Please design the removable foot of a drone's right fin. It covers the rudder servo's arm and plug, and comes off when the servo is changed. We need 150 a year.

Heights are below the boom's axis, lengths aft of the tailplane's leading edge. The fin ends at 62 below; there its section runs from 82 to 214 aft and is 19.8 thick. The leading edge sweeps back 0.5 mm for each millimetre down. The rudder's hinge line is at 215.

The servo's shaft is at 143 aft. Its 24 mm arm lies 63 to 65 below, points toward the aircraft's middle and swings 25 degrees each way. A plug, 6 long and 8 wide, is glued to the front of the fin's rear screw pad and hangs to 72 below at 171.4 aft. The fin has screw pads at 107 and 178 aft for 2.2 x 9.5 tapping screws with 4.2 mm heads. Loads are air and handling.

It is a thin cup that continues a tapering fin, so printed nylon suits it: the open top lets the powder out, and the shape needs no tool. The wall is 1 mm and the floor 1.6 mm, which keeps weight off the tail. It reaches 98 below the axis.

A slot 24 long and 4.5 deep in the upper edge, on the inner side only, lets the servo's arm swing. The rest of the rim stays closed.

Two 6.8 mm posts carry the screws. Each is bored 4.8 mm from below to within 2 mm of its top, so the head sits deep inside. Of the 9.5 mm screw, 7.5 mm is left to bite in the fin's pad, although the shoe is 36 deep. The plug ends at 174.4 aft, and a fully round rear post would begin at 174.6. That gap of 0.2 mm is less than the 0.3 mm by which printed nylon can stray, so the post could catch the plug when the shoe goes on. The post therefore has a flat 0.3 mm deep on its front, from its top to 12 mm down: the gap is 0.5 mm, and 0.7 mm of wall is left beside the bore.

The part in CadQuery (millimetres):

```python
"""Right fin shoe."""

import cadquery as cq

CLEAR = {2.2: 2.6, 2.5: 2.7, 3: 3.4, 4: 4.5, 5: 5.5, 6: 6.6}  # holes that screws pass
HINGE_GAP = 1
SHORT_LINK = 72
TAIL_HINGE = 215
TAIL_END = TAIL_HINGE - HINGE_GAP
RUDDER_SERVO_Y = TAIL_HINGE - SHORT_LINK
FIN_ROWS = ((-98, 100, 9), (0, 51, 11.5), (227, 87, 8.5))  # height, leading edge, half thickness
FIN_SHAPE = ((0.03, 0.43), (0.1, 0.73), (0.25, 0.96), (0.42, 1), (0.65, 0.92))
FIN_EDGE = 5.5
SHOE_Z = -62
SHOE_SCREWS = (107, 178)


def block(x, y, z):
    size = (x[1] - x[0], y[1] - y[0], z[1] - z[0])
    return cq.Workplane("XY", origin=(x[0], y[0], z[0])).box(*size, centered=False)


def posts(d, start, end):
    return (
        cq.Workplane("XY", origin=(0, 0, start))
        .pushPoints([(0, y) for y in SHOE_SCREWS])
        .circle(d / 2)
        .extrude(end - start)
    )


def fin_section(z, inset):
    low, high = FIN_ROWS[:2] if z < 0 else FIN_ROWS[1:]
    _, front, half = (a + (b - a) * (z - low[0]) / (high[0] - low[0]) for a, b in zip(low, high))
    front, rear = front + 1.3 * inset, TAIL_END - inset
    side = [(share * (half - inset), front + along * (rear - front), z) for along, share in FIN_SHAPE] + [(FIN_EDGE - inset, rear, z)]
    points = [cq.Vector(-x, y, z) for x, y, z in side[::-1]] + [cq.Vector(0, front, z)] + [cq.Vector(*p) for p in side]
    marks = [along ** 0.6 for along, _ in FIN_SHAPE] + [1]
    outline = cq.Edge.makeSpline(points, parameters=[-m for m in marks[::-1]] + [0] + marks)
    return cq.Wire.assembleEdges([outline.trim(-1, 0), outline.trim(0, 1), cq.Edge.makeLine(points[-1], points[0])])


def fin_blade(heights, inset=0.0):
    return cq.Workplane(obj=cq.Solid.makeLoft([fin_section(z, inset) for z in heights], True))


SHOE_FLOOR = 2


def make_left_fin_shoe():
    """The foot of the fin, which covers the rudder servo."""
    foot, shaft_y = FIN_ROWS[0][0], RUDDER_SERVO_Y
    return (
        fin_blade((foot, SHOE_Z))
        .cut(fin_blade((foot + 1.6, SHOE_Z + 1), 1))
        .union(posts(6.8, foot + 1, SHOE_Z))
        .cut(posts(4.8, foot, SHOE_Z - SHOE_FLOOR))
        .cut(posts(CLEAR[2.2], foot, SHOE_Z))
        .cut(block((-15, 0), (shaft_y - 12, shaft_y + 12), (SHOE_Z - 4.5, SHOE_Z + 1)))
        # a flat on the rear post, clear of the servo's plug
        .cut(block((-4, 4), (SHOE_SCREWS[1] - 4, SHOE_SCREWS[1] - 3.1), (SHOE_Z - 12, SHOE_Z + 1)))
    )


result = make_left_fin_shoe().mirror("YZ")
```
